Design a tank for 40 litres of cleaner at 38 °C, 2,000 a year, that stands in a 390 mm round socket, with a 250 mm hole in its floor and a 72 mm wide notch at its rear, over two pegs, 29 mm wide and 24 mm high, at 45 and 225 degrees on a 156 mm radius. From the centre of its underside (y rear, z up), a sink presses with 350 N on its top at z = 662, over x -220 to 228 and y -228 to 214; the sink's spigot, x -184 to 119 and y -194 to 184, reaches 26 mm down and is locked by 8 mm pins at z = 650.5, x = 70 in front and 0 behind. A control box, 250 x 80 x 70 mm, stands at z = 578 with its face at x = 204, centred on y = -42, on 15 mm catches at x = 202.5, y = -127 and 43, and its 310 mm wide heater, with a pump fixed to it, is lowered in from above; an M20 drain cock sits at the rear at z = 23, and a lifting handle on M6 bolts at y = -243, z = 598. A 17 mm hose leaves through the rear at x = -50, z = 621, and the level switch's 5 mm lead rises through the top at x = 136, y = 118. The 8.4 mm mains cord runs from the box to the rear in the top, at x = 180, z = 657, and then down the rear in a clip on an M5 rivet nut at x = 70, z = 575.

A round vessel below and a nearly square seat on top call for a hollow form that changes section. Rotational moulding in HDPE makes it without a seam. The wall is 5 mm; 40 litres stand about 360 mm deep and stress the sides by only 0.13 MPa. The bottom bends over the hole in the socket's floor: as a flat plate that rests freely on the hole's edge it would see 1.27 x 0.0035 x (125 / 5)² = 2.8 MPa, still under the 4 MPa or so that HDPE bears for years at 38 °C.

The foot is 386 mm across. Above it the body flares at 45 degrees into a collar of about 452 x 446 mm under the sink. The top is routed open for the spigot with 3 mm of room, and this opening runs on into the box's pocket, so the wide heater goes straight down.

The pins' holes are 10 mm, so that an 8 mm pin can lean to find the spigot. The catches get 16 mm holes. The cock stands in a niche, where its hole goes through a flat wall. Four domes stiffen the bottom, and a boss at the front takes the handle's bolts.

The part in CadQuery (millimetres):

```python
"""Tank."""

from math import hypot, sqrt
import cadquery as cq

FOOT_EDGE = 10
PEG_AT, PEG_R, PEG_H, PEG_PLAY = 156, 14, 24, 2  # two pegs in the socket key the tank against turning
TANK_WALL = 5
TANK_H = 662
TANK_R = 193
BAND_R, BAND_H, BAND_SLOPE, SHOULDER_H = 206, 290, 0.16, 490
COLLAR, COLLAR_R = (-222, 230, -230, 216), 90
COLLAR_ENDS = (100, 4.7), (TANK_H, -0.2)  # height and growth of its outline: half a degree of draft
BOSS_X, BOSS_Y, BOSS_LOW, BOSS_HIGH = 48, -262, 396, 650
BOX_Y, SEAT_H = -42, 578
WINDOW = (130, 300, BOX_Y - 129, BOX_Y + 129)  # the control box's seat
PIVOT_Y, PIVOT_H, PIVOT_HOLE = -243, 598, 6.5
NICHE_X, NICHE_Y, NICHE_H, DRAIN_H = 36, 165, 100, 23  # the drain cock stands in a niche at the rear, and reaches out through the socket's notch
OUTLET_X = -50
CORD_X = 180
CORD_GROOVE = 11
CORD_CLIP_X = 70
CORD_CLIP_H = 575
PIN_XS = (70, 0)
PIN_DROP = 11.5
PIN_PLAY_HOLE = 10
CATCH_YS = (-85, 85)
CATCH_HOLE = 16
TANK_OPENINGS = [  # outline, corner radius, depth from the top
    ((-187, 122, -197, 187), 52, 12),  # takes the sink's spigot
    ((100, 178, -150, 58), 10, 93),  # heater and pump
    ((100, 158, 100, 150), 10, 12),  # the level switch's lead
    ((OUTLET_X - 12, OUTLET_X + 12, 170, 240), 10, 52)]  # hose
NOZZLE_HOLE = 20.5
CLIP_NUT_HOLE = 7
BOX_WALL = 3
BOX_MOUTH_X = 204


def turned(*outline):
    """A round body from its (r, z) outline."""
    return cq.Workplane("XZ").polyline(outline).close().revolve(360, (0, 0, 0), (0, 1, 0))


def oblong(outline, z, grow=0):
    x0, x1, y0, y1 = outline
    return z, (x0 - grow, x1 + grow, y0 - grow, y1 + grow)


def tub(low, high, corner, edge, skin):
    """A drafted block between two outlines, with round corners and edges."""
    (z0, low_sides), (z1, high_sides) = low, high

    def ring(z):
        sides = []
        for a, b, inward in zip(low_sides, high_sides, (1, -1, 1, -1)):
            lean = (b - a) / (z1 - z0)
            sides.append(a + lean * (z - z0) + inward * skin * hypot(1, lean))
        x0, x1, y0, y1 = sides
        return [cq.Vector(x, y, z) for x, y in ((x0, y0), (x1, y0), (x1, y1), (x0, y1))]

    foot, top = ring(z0 + skin), ring(z1 - skin)
    outlines = [foot[::-1], top] + [[foot[i - 1], foot[i], top[i], top[i - 1]] for i in range(4)]
    faces = [cq.Face.makeFromWires(cq.Wire.makePolygon(points, close=True)) for points in outlines]
    block = cq.Workplane(obj=cq.Solid.makeSolid(cq.Shell.makeShell(faces)))
    block = block.edges("not #Z").fillet(corner - skin)
    return block.faces("|Z").edges().fillet(edge - skin)


def post(foot, top, height, edge, skin):
    """A round-topped cone that starts under z = 0."""
    cone = cq.Solid.makeCone(foot - skin, top - skin, height + 10 - skin, cq.Vector(0, 0, -10))
    return cq.Workplane(obj=cone).faces(">Z").edges().fillet(edge - skin)


def around(radius, start, count, part):
    """Copies of a part on a circle."""
    shape = part.val()
    return cq.Workplane("XY").polarArray(radius, start, 360, count).eachpoint(lambda loc: shape.moved(loc))


def pegs(play, skin):
    return around(PEG_AT, 45, 2, post(PEG_R + 1.5 + play, PEG_R - 1.5 + play, PEG_H + play, 7 + play, skin))


def blend(body, tool, joined, radius):
    """Round the edges where the faces of body and tool meet."""
    skins = [cq.Compound.makeCompound(part.faces().vals()) for part in (tool, body)]

    def on_both(edge):
        middle = cq.Vertex.makeVertex(*edge.positionAt(0.5).toTuple())
        return all(middle.distance(skin) < 0.01 for skin in skins)

    return joined.edges().filter(on_both).fillet(radius)


def tank_form(skin):
    # a band that flares at 45 degrees into the square collar
    lean = 3 / (SHOULDER_H - 180)
    rise = skin * (sqrt(2) - hypot(1, lean)) / (1 - lean)
    r, z = BAND_R + 3 + rise - skin * sqrt(2), SHOULDER_H + rise
    shoulder = (
        cq.Sketch()
        .polygon([(0, 180), (r - lean * (z - 180), 180), (r, z), (r + 133, z + 133), (r + 133, 700), (0, 700), (0, 180)])
        .vertices(cq.selectors.NearestToPointSelector((r, z, 0)))
        .fillet(30 + skin)
    )
    tank = cq.Workplane("XZ").placeSketch(shoulder).revolve(360, (0, 0, 0), (0, 1, 0))
    slope = cq.Plane((0, 0, BAND_H + skin), (1, 0, -BAND_SLOPE), (BAND_SLOPE, 0, 1))
    tank = tank.intersect(cq.Workplane(slope).rect(1000, 1000).extrude(600))
    tank = tank.faces("<Z").edges().fillet(7 - skin)

    collar = tub(*[oblong(COLLAR, *end) for end in COLLAR_ENDS], COLLAR_R, 10, skin)
    tank = blend(tank, collar, tank.intersect(collar), 10 - skin)

    skirt = turned((0, skin), (TANK_R - skin, skin), (TANK_R + 3 - skin, 350), (0, 350))
    tank = blend(tank, skirt, tank.union(skirt), 2 + skin)
    tank = tank.faces("<Z").edges().fillet(FOOT_EDGE - skin)

    low, high = [oblong((-x, x, NICHE_Y, 260), h) for x, h in ((NICHE_X + 1, -20), (NICHE_X - 3, NICHE_H))]
    niche = tub(low, high, 10, 8, -skin)
    tank = blend(tank, niche, tank.cut(niche), 7.5 - skin)

    sockets = pegs(PEG_PLAY, -skin)
    tank = blend(tank, sockets, tank.cut(sockets), 7.5 - skin)

    outline = (-BOSS_X, BOSS_X, BOSS_Y, -150)
    boss = tub(oblong(outline, BOSS_LOW), oblong(outline, BOSS_HIGH), 10, 8, skin)
    tank = blend(tank, boss, tank.union(boss), 3 + skin)

    window = tub(oblong(WINDOW, SEAT_H), oblong(WINDOW, 700, 1), 8, 6, -skin)
    tank = blend(tank, window, tank.cut(window), 7.5 - skin)

    groove = cq.Workplane("XZ", origin=(CORD_X, 260, TANK_H + 1)).circle(CORD_GROOVE + skin).extrude(200)
    tank = blend(tank, groove, tank.cut(groove), 7.5 - skin)

    domes = around(88, 0, 4, post(34, 28, 32, 20, -skin))  # domes stiffen the bottom
    return blend(tank, domes, tank.cut(domes), 9 - skin)


def pin_seats(outline, top):
    """Where the locking pins enter an outline's front and rear."""
    return [(x, y, top - PIN_DROP) for x, y in zip(PIN_XS, outline[2:])]


def cord_clip_seat():
    """On the collar's rear; z points outward."""
    (z0, grow0), (z1, grow1) = COLLAR_ENDS
    lean = (grow0 - grow1) / (z1 - z0)
    return cq.Plane((CORD_CLIP_X, COLLAR[3] + grow0 - lean * (CORD_CLIP_H - z0), CORD_CLIP_H), (1, 0, 0), (0, 1, lean))


CATCH_SEATS = [(BOX_MOUTH_X - BOX_WALL / 2, BOX_Y + y) for y in CATCH_YS]

tank = tank_form(0).cut(tank_form(TANK_WALL))
for (x0, x1, y0, y1), corner, depth in TANK_OPENINGS:
    opening = (
        cq.Workplane("XY", origin=((x0 + x1) / 2, (y0 + y1) / 2, TANK_H - depth))
        .rect(x1 - x0, y1 - y0)
        .extrude(depth)
        .edges("|Z")
        .fillet(corner)
    )
    tank = tank.cut(opening)
tank = tank.cut(
    cq.Workplane("YZ", origin=(0, PIVOT_Y, PIVOT_H)).circle(PIVOT_HOLE / 2).extrude(1.5 * BOSS_X, both=True)
)
tank = tank.cut(
    cq.Workplane("XZ", origin=(0, NICHE_Y, DRAIN_H)).circle(NOZZLE_HOLE / 2).extrude(2 * TANK_WALL, both=True)
)
for seat in pin_seats(COLLAR, TANK_H):
    tank = tank.cut(cq.Workplane("XZ", origin=seat).circle(PIN_PLAY_HOLE / 2).extrude(3 * TANK_WALL, both=True))
tank = tank.cut(
    cq.Workplane("XY", origin=(0, 0, SEAT_H))
    .pushPoints(CATCH_SEATS)
    .circle(CATCH_HOLE / 2)
    .extrude(2 * TANK_WALL, both=True)
)
tank = tank.cut(cq.Workplane(cord_clip_seat()).circle(CLIP_NUT_HOLE / 2).extrude(2 * TANK_WALL, both=True))

result = tank
```
